A drone's skids need soft feet. Each skid is a Ø16 mm tube, 360 mm long, with a leg joint in the middle that takes up 27 mm to each side. A soft push-in plug closes each end of the tube; its head is 18.5 mm across and 2 mm thick. The feet go on from the two ends and should stand as far apart as they can, to keep the craft from tipping.

Under the skid, the leg joint reaches 10.25 mm below the tube's axis, and it must not touch level ground. A landing puts 135 N on each skid, so about 68 N on each foot, with a third of that as sideways drag. Surfaces are grass, gravel and hard floors. The user should be able to renew a worn foot by hand.

We fit four per aircraft and build 500 aircraft a year.

A plain sleeve of moulded foam does the job: it cushions, grips and pulls off by hand. The 15 mm bore stretches over the 16 mm tube, so it holds by its own squeeze. To pass the plug's 18.5 mm head when a foot is renewed, the bore stretches by 23%, which soft foam allows.

The outside is 32 mm, which carries the tube's axis 16 mm up and leaves 5.75 mm under the leg joint before the foam gives. At 108 mm long it spreads the 68 N and still ends 45 mm short of the joint, so the feet keep to the ends of the skid.

Grooves 2 mm deep split the surface into eight ribs, 13.5 mm apart, that bite into grass. The sleeve is foamed in a split mould. Two core pins meet in the middle of the bore, so each one draws only half the length.

The part in build123d (millimetres):

```python
"""Foam sleeve."""

from functools import cache
from build123d import *

FOAM_D, FOAM_BORE, FOAM_L, FOAM_RIBS, FOAM_GROOVE = 32, 15, 108, 8, 2


def turned(profile):
    """A solid about z from its (radius, z) corners."""
    with BuildPart() as solid:
        with BuildSketch(Plane.XZ):
            Polygon(*profile, align=None)
        revolve(axis=Axis.Z)
    return solid.part


@cache
def make_foam_sleeve():
    r, rib = FOAM_D / 2, FOAM_L / FOAM_RIBS
    outside = []
    for i in range(FOAM_RIBS):
        z = i * rib
        outside += [(r - (FOAM_GROOVE if i else 1), z + (0.3 if i else 0)), (r, z + 1.3), (r, z + rib - 1.3)]
        outside += [(r - FOAM_GROOVE, z + rib - 0.3)] if i < FOAM_RIBS - 1 else [(r - 1, FOAM_L)]
    return turned([(FOAM_BORE / 2, 0), *outside, (FOAM_BORE / 2, FOAM_L)])


result = make_foam_sleeve()
```
